- Strut in the toggle of surgical locking pliers, between the moving handle and an adjusting screw.
- Datum: its handle pin, a 6 mm sleeve across a 7.15 mm channel in the handle; x toward the heel, y toward the handle's back.
- Heel centre at (50.3, 0). It slides on a floor 3.5 mm from that centre, in a 7.15 mm channel. Each channel wall has a groove 4 mm wide, 9.3 mm over both, centred on the heel, which must keep it from lifting out. At their front end, which the heel can't reach once the handle is pinned, the grooves open away from the floor over a length of 6 mm, to let it in.
- The screw's 3.9 mm ball tip, on a 3.4 mm neck, pushes at the heel centre. Its axis lies 25° to 47° from x, on the +y side, and it must draw straight out.
- Locked, a release lever bears at (11.2, 4.7).
- Opening ends against a flat handle face at (−6.3, −4.8), square to the 194° direction, with 1.3 kN.
- Thrust: 5.2 kN.
- Steam and alkaline washing. Quantity: 400 a year.

The link is a flat bar 7 mm thick, tapering from a 10 mm eye to a 7 mm heel. Ahead of the seat the thrust gives 5200 / 49 = 106 MPa, but the ball is 11.9 mm² across, and with the screw at 25° the open seat backs only 11.9 × (1 + sin 25°) / 2 = 8.5 mm² of it, which gives 5200 / 8.5 = 612 MPa. Annealed 420 stainless yields at about 345 MPa, so pressure and wear at the seat decide the steel: 420, hardened to 48 HRC. Its hole is ground. Its sides are finish-milled after hardening, since the trunnions stand 1 mm proud of them, in a grinding wheel's way.

The heel is round, with a radius of 3.5 mm, so its centre stays at one height as the link tilts. Trunnions of 3.7 mm, 9 mm over both, reach 0.9 mm into the grooves. They are concentric with the heel and have 0.15 mm of play all round, so the floor takes the load and they only hold the heel down. They are milled in one piece with the bar, which leaves nothing to come loose.

The screw's seat is a 4 mm hollow, open from 26° to 90°. The neck can swing in it, and the screw comes straight out. A small nose beside the eye, of 1.8 mm radius, meets the handle's face and ends the opening.

CAD program (FreeCAD, mm):

```python
"""Link."""

from math import acos, atan2, cos, degrees, hypot, radians, sin, sqrt

import FreeCAD as App
import Part
from FreeCAD import Vector

BLADE = 7
PIVOT_D = 6
SCREW_Y = -1.6
HEEL_R = 3.5  # the link's heel slides on the channel's floor
GUIDE_W = 4
GUIDE_SPAN = 9.3
CRANK = 29
JAW_OPEN = 25.2
FLOOR = -3.5
TOGGLE_PIN = (16.5, -10.8)
LINK, LINK_EYE_R = 50.3, 5  # both its ends lie in the channels
LINK_NOSE, NOSE_BLEND = (-4.6, -4.4), 3  # opening stop
SOCKET_D, SOCKET_ANGLE = 4, 26  # an open seat for the screw's tip, so that the screw draws straight out
TRUNNION_D, TRUNNION_SPAN = GUIDE_W - 0.3, GUIDE_SPAN - 0.3  # on both sides of the heel; they run in the body's grooves
OVER_CENTRE = 0.4  # locked, the link's pin lies so far past dead centre
SET = 2.2  # the screw stands so far behind the setting at which the locked jaws just touch a 5.5 mm rod


def heading(p, q):
    return degrees(atan2(q[1] - p[1], q[0] - p[0]))


def span(p, q):
    return hypot(q[0] - p[0], q[1] - p[1])


def polar(p, r, angle):
    return p[0] + r * cos(radians(angle)), p[1] + r * sin(radians(angle))


def turned(p, angle, origin=(0, 0)):
    return polar(origin, hypot(*p), heading((0, 0), p) + angle)


ARM, ARM_ANGLE = hypot(*TOGGLE_PIN), heading((0, 0), TOGGLE_PIN)
LOCKED_SPAN = sqrt(ARM**2 - OVER_CENTRE**2) + sqrt(LINK**2 - OVER_CENTRE**2)
HEEL = (sqrt(LOCKED_SPAN**2 - (CRANK - SCREW_Y) ** 2) + SET, SCREW_Y)
KNUCKLE = polar((0, 0), CRANK, 90 - JAW_OPEN)
OPEN_SPAN = span(KNUCKLE, HEEL)
HANDLE_ANGLE = heading(KNUCKLE, HEEL) + degrees(acos((ARM**2 + OPEN_SPAN**2 - LINK**2) / (2 * ARM * OPEN_SPAN))) - ARM_ANGLE
TOGGLE = turned(TOGGLE_PIN, HANDLE_ANGLE, KNUCKLE)
LINK_ANGLE = heading(TOGGLE, HEEL)
NOSE_R = FLOOR - turned(LINK_NOSE, LINK_ANGLE - HANDLE_ANGLE, TOGGLE_PIN)[1]

# directions from the eye's centre to the points where the straight flanks touch it
flare = degrees(acos((LINK_EYE_R - HEEL_R) / LINK))
nose_way = heading((0, 0), LINK_NOSE)
nose_flare = degrees(acos((LINK_EYE_R - NOSE_R) / span((0, 0), LINK_NOSE)))
nose_top, nose_bottom = nose_way - nose_flare, nose_way + nose_flare

# the lower flanks of the bar and the nose meet here
corner = Vector(
    *polar(
        (0, 0),
        LINK_EYE_R / cos(radians((nose_bottom + flare) / 2)),
        (nose_bottom - flare) / 2,
    )
)


def arc(centre, r, start, middle, end):
    return Part.Arc(*[Vector(*polar(centre, r, angle)) for angle in (start, middle, end)])


def link_outline():
    eye = arc((0, 0), LINK_EYE_R, flare, (flare + nose_top + 360) / 2, nose_top)
    nose = arc(LINK_NOSE, NOSE_R, nose_top, nose_way, nose_bottom)
    heel = arc((LINK, 0), HEEL_R, -flare, 0, flare)
    curves = [
        eye,
        Part.LineSegment(eye.EndPoint, nose.StartPoint),
        nose,
        Part.LineSegment(nose.EndPoint, corner),
        Part.LineSegment(corner, heel.StartPoint),
        heel,
        Part.LineSegment(heel.EndPoint, eye.StartPoint),
    ]
    return Part.Wire([curve.toShape() for curve in curves])


link = Part.Face(link_outline()).extrude(Vector(0, 0, BLADE))
link.translate(Vector(0, 0, -BLADE / 2))
corner_edge = min(link.Edges, key=lambda edge: edge.CenterOfMass.distanceToPoint(corner))
link = link.makeFillet(NOSE_BLEND, [corner_edge])
link = link.cut(Part.makeCylinder(PIVOT_D / 2, BLADE, Vector(0, 0, -BLADE / 2)))

trunnion = Part.makeCylinder(TRUNNION_D / 2, TRUNNION_SPAN, Vector(LINK, 0, -TRUNNION_SPAN / 2))

points = [(LINK, 0), polar((LINK, 0), 2 * HEEL_R, SOCKET_ANGLE), (LINK, 2 * HEEL_R), (LINK, 0)]
wedge = Part.makePolygon([Vector(x, y, -SOCKET_D / 2) for x, y in points])
socket = Part.Face(wedge).extrude(Vector(0, 0, SOCKET_D))
socket = socket.fuse(Part.makeSphere(SOCKET_D / 2, Vector(LINK, 0, 0)))
for angle in (SOCKET_ANGLE, 90):
    direction = Vector(*polar((0, 0), 1, angle))
    socket = socket.fuse(Part.makeCylinder(SOCKET_D / 2, 2 * HEEL_R, Vector(LINK, 0, 0), direction))

result = link.fuse(trunnion).cut(socket).removeSplitter()
Part.show(result)
```
